Behind the motor of a robot's wrist joint, one part supports the rear of the rotor shaft and carries the brake. Zero is the top of the motor's carrier, a ring 72 mm outside and 60.05 mm inside, with four M3 screws at 45°, 135°, 225° and 315° and two 3 mm pins at 202.5° and 337.5°, all 33.2 mm out. The shaft, held lengthwise elsewhere, turns at 3,000 rpm and carries a 25 × 37 × 7 bearing from −5 to +2 mm, inside a winding with a 44 mm bore. The brake, 52 mm across and 0.6 N m, sits at +8 mm on three M3 screws, 23 mm out at 60°, 180° and 300°, and must stay free of the bearing's grease. An encoder housing with a 56 mm bore stands at +6 mm on four M3 screws, 32 mm out at 75°, 110°, 250° and 285°. Twelve 6 mm driver ways pass every 30°, 37 mm out. Make 3,000 a year.

Bearing, brake and encoder housing all have to share the motor's axis, so this is a turned plate of 6061, with a pilot for each neighbour.

Below, a 60.03 mm spigot enters the carrier. Spigot and bearing bore open to the same side and can be cut in one clamping. The bearing sits in a 42 mm hub that reaches into the winding with 1 mm of air round it. Its bore goes 1 mm deeper than the bearing, so the shaft can move lengthwise as it warms. Above the bearing a 32 mm seat takes a shaft seal 4 mm wide, which keeps grease off the brake linings.

On top, one thin collar does two jobs: its 52.05 mm inside centres the brake, and its 55.98 mm outside centres the encoder housing. The rim is 6 mm thick, enough thread for the housing's M3 screws. Twelve flutes, 6.35 mm across, cut into its edge and leave the driver ways open.

The part in CadQuery (millimetres):

```python
"""Wrist brake plate."""

import math
import cadquery as cq

PLAY = 0.05  # added to the bores round motor and brake, and taken off the rim's diameter
CLOSE_PLAY = 0.02  # off the pilots that line up a drive's bearings and encoder rings
LEAD_IN = 0.5
CLEAR = {3: 3.4, 4: 4.5, 8: 9}
WAY_ANGLES = range(0, 360, 30)  # ways from under a cap down to the reducer's output screws: a finished joint is bolted on and taken off through them
CORNERS = (45, 135, 225, 315)  # tie screws, board standoffs, cap screws
THIRDS = (60, 180, 300)  # brake, tube flange and set screws
GUIDE_ANGLES = (202.5, 337.5)  # uneven, so that carrier and brake plate fit one way only
DECK_ANGLES = (75, 110, 250, 285)  # screws of the encoder housing
PLATE_T = 8
PLATE_SPIGOT = 2
PLATE_HUB = 5
PLATE_COLLAR = 2
BEARING_W, BEARING_FLOAT, SEAL_W = 7, 1, 4
FLUTE_D = 6.35  # where the screw ways pass a drive
GUIDE_PLAY = 0.2

OD, MOTOR = 72, 60
BEARING, SEAL = 37, 32
BRAKE, BRAKE_R = 52, 23
PLATE_RIM = 6
TIE_R, GUIDE, POST_R = 33.2, 3, 32
FLUTE_PCD = 74
SKIRT_BORE = BRAKE + 2 * PLATE_COLLAR


def circle_of(radius, angles):
    return [(radius * math.cos(math.radians(a)), radius * math.sin(math.radians(a))) for a in angles]


def flange_edge(d, z0, z1):
    """The rim of a flange, chamfered on both sides."""
    r = d / 2
    return [(r - LEAD_IN, z0), (r, z0 + LEAD_IN), (r, z1 - LEAD_IN), (r - LEAD_IN, z1)]


def plate_lines():
    """Below, the bore in which the rotor's bearing floats, and the seal's seat; above, a collar that centres the brake inside it and the encoder housing outside."""
    hub, spigot, pilot, top = BEARING / 2 + 2.5, (MOTOR + PLAY - CLOSE_PLAY) / 2, (SKIRT_BORE - CLOSE_PLAY) / 2, PLATE_T + PLATE_COLLAR
    roof, lip, brake = BEARING_W + BEARING_FLOAT - PLATE_HUB, SEAL / 2 - 1.5, (BRAKE + PLAY) / 2
    return ([(hub, -PLATE_HUB), (hub, -PLATE_SPIGOT), (spigot - LEAD_IN, -PLATE_SPIGOT), (spigot, LEAD_IN - PLATE_SPIGOT), (spigot, 0), *flange_edge(OD - PLAY, 0, PLATE_RIM),
             (pilot, PLATE_RIM), (pilot, top - 0.3), (pilot - 0.3, top)],
            [(BEARING / 2 + LEAD_IN, -PLATE_HUB), (BEARING / 2, LEAD_IN - PLATE_HUB), (BEARING / 2, roof), (SEAL / 2 + LEAD_IN, roof), (SEAL / 2, roof + LEAD_IN),
             (SEAL / 2, roof + SEAL_W), (lip, roof + SEAL_W), (lip, PLATE_T), (brake, PLATE_T), (brake, top - LEAD_IN), (brake + LEAD_IN, top)])


outside, inside = plate_lines()

result = (
    cq.Workplane("XZ")
    .polyline(outside + inside[::-1])
    .close()
    .revolve(360, (0, 0, 0), (0, 1, 0))
    .copyWorkplane(cq.Workplane("XY", origin=(0, 0, PLATE_T + PLATE_COLLAR)))
    .pushPoints(circle_of(TIE_R, CORNERS))
    .hole(CLEAR[3])
    .pushPoints(circle_of(TIE_R, GUIDE_ANGLES))
    .hole(GUIDE + GUIDE_PLAY)
    .pushPoints(circle_of(POST_R, DECK_ANGLES) + circle_of(BRAKE_R, THIRDS))
    .hole(3)
    .pushPoints(circle_of(FLUTE_PCD / 2, WAY_ANGLES))
    .hole(FLUTE_D)
)
```
